This is the end plate by which a positioner's welded arm is attached to its upright. Heights are below the tilt axis, widths from the arm's centre line.

The upright's pad bears on two strips, from 95 to 150 mm out on each side, down to 595 mm. Behind the strips it is 23 mm thick. It has M16 threads at 287 mm, ±120; Ø17.5 holes at 377, 467 and 557 mm, ±112, reached through the upright's back; and two Ø12 dowels at 422 mm, ±120. Cables cross in a bush of Ø99.4, centred at 410 mm.

Welded to the front are a deck 20 mm thick, with its top at 323 mm, and 6 mm sides, whose outer faces are 158 mm out. The arm's underside ends at 600 mm. Work sweeps over everything above 240 mm.

The joint takes about 8 kN m of bending, in either direction as the arm rolls over, and up to 3.7 kN m of twist. 60 a year.

The deck splits the bolts into two groups. Above it, two M16 bolts go in from the front, through 17.5 mm holes into the pad. Below it, a key would have to work inside the arm, so the six bolts come from the upright and this plate has the threads.

That sets the thickness. An M16 × 45 uses 23 mm in the pad and has 22 mm left, so a 23 mm plate gives it full thread without a projecting end.

If the joint pivots on the pad's lower edge, 8 kN m puts about 7.7 kN on each upper bolt, little beside an M16's preload. The twist needs about 3 kN of friction at each of the eight bolts, which the preload also gives.

The plate is 320 mm wide, which covers the strips and stands 2 mm outside the arm's sides. It runs from 248 mm, 8 mm under the sweeping work, to 609 mm. S355 is laser cut, with the hole for the bush left small, and welded in. The seat is faced and the bolt and dowel holes are made afterwards, because welding pulls the plate out of flat. The bush's hole is bored to Ø100 in the same setting as the dowel holes, since the bush has only 0.3 mm of play all round. The dowel holes have 0.04 mm of play.

The part in FreeCAD (millimetres):

```python
"""Root flange. x is the height above the tilt axis, so the whole plate lies at negative x; z runs from its seat on the pad toward the arm."""

import FreeCAD as App
import Part
from FreeCAD import Vector


def both_sides(places):
    """The places, then their mirror images across the x axis."""
    return [*places, *((x, -y) for x, y in reversed(places) if y)]


TABLE_DROP = 240
SLIP = 0.04
EDGE_BREAK = 0.4  # dressed by hand before painting
CLEAR = {3: 3.4, 4: 4.5, 5: 5.5, 6: 6.6, 8: 9, 10: 11, 12: 13.5, 16: 17.5}
ARM_ROWS = [-197 - 90 * k for k in range(5)]
ARM_BOLTS = both_sides([(ARM_ROWS[1], 120)])
REAR_BOLTS = both_sides([(x, 112) for x in ARM_ROWS[2:]])  # those below the deck go in from behind, through holes in the upright's back
ARM_DOWELS, ARM_DOWEL = both_sides([(-422, 120)]), 12
PASSAGE, PASSAGE_D = (-410, 0), 100  # bored after welding, with the dowel holes, here and in the pad, so that the bush enters both plates
ROOT_THICK = 23
ROOT_WIDTH = 320
ROOT_TOP = -TABLE_DROP - 8
ROOT_FOOT = -609
ROOT_CORNER = 8


def through(plate, places, diameter):
    """Holes through the plate, along z."""
    holes = [Part.makeCylinder(diameter / 2, ROOT_THICK + 2, Vector(x, y, -1)) for x, y in places]
    return plate.cut(holes)


def break_edges(plate, thick):
    """Breaks the edges where the faces of the plate meet its cut sides."""
    return plate.makeChamfer(EDGE_BREAK, [edge for edge in plate.Edges if abs(edge.Length - thick) > 0.01])


half = ROOT_WIDTH / 2
corners = both_sides([(ROOT_TOP, half - ROOT_CORNER), (ROOT_TOP - ROOT_CORNER, half), (ROOT_FOOT, half)])
outline = Part.makePolygon([Vector(x, y, 0) for x, y in corners + corners[:1]])
flange = Part.Face(outline).extrude(Vector(0, 0, ROOT_THICK))
flange = break_edges(flange, ROOT_THICK)
flange = through(flange, [PASSAGE], PASSAGE_D)
flange = through(flange, ARM_BOLTS, CLEAR[16])
flange = through(flange, REAR_BOLTS, 16)
flange = through(flange, ARM_DOWELS, ARM_DOWEL + SLIP)

result = flange
Part.show(result)
```
